The stand under a palletizing robot is a welded box, and this part closes two opposite sides of it: it fits between two end walls 480 mm apart, and between a floor plate and a top plate 560 mm above it. Four M16 floor anchors stand inside the box on a 420 mm square, each 30 mm from the inner faces of the walls, and a fitter has to reach in through this side to tighten them. If the robot runs into its swing stop, 7 kNm twist the box and push this wall along its top edge with 7.2 kN; the hall is dry, and 600 walls are needed a year.

The wall must carry shear and still let an arm and a socket wrench through. I cut it from 5 mm S235 by laser: a flat plate of 480 × 560 mm, which welds well and needs no bend.

A window of 310 × 350 mm sits in the middle. Its side edge is 55 mm short of the anchors, so a hand inside the box reaches them. It leaves posts 85 mm wide and rails 105 mm high.

In a crash each post takes half of the 7.2 kN and bends over half the window's height: 3.6 kN × 175 mm on 5 × 85²/6 = 6,020 mm³ gives 105 MPa, well under yield. A window 400 mm wide would leave posts of 40 mm, and these would see 470 MPa and fold. The window's corners have a 10 mm radius. The laser leaves its edges sharp, and these would cut the arm of a fitter who reaches for the anchors, so I break them by 0.3 mm all round the window, on both faces, before the wall is welded in.

The model, in CadQuery:

```python
"""Side wall."""

import cadquery as cq

PEDESTAL_H = 600
PEDESTAL_W = 490
TOP_T = 20
WALL_T = 5
SOLE_T = 20
WINDOW_W, WINDOW_H = 310, 350
EDGE_BREAK = 0.3  # on cut edges that a hand meets

WALL_H = PEDESTAL_H - TOP_T - SOLE_T

window = cq.Workplane("XY").rect(WINDOW_W, WINDOW_H).extrude(WALL_T).edges("|Z").fillet(10)

result = (
    cq.Workplane("XY")
    .rect(PEDESTAL_W - 2 * WALL_T, WALL_H)
    .extrude(WALL_T)
    .cut(window)
    .faces("<Z or >Z")
    .edges(
        cq.selectors.BoxSelector(
            (-WINDOW_W / 2 - 1, -WINDOW_H / 2 - 1, -1),
            (WINDOW_W / 2 + 1, WINDOW_H / 2 + 1, WALL_T + 1),
        )
    )
    .chamfer(EDGE_BREAK)  # round the window
)
```
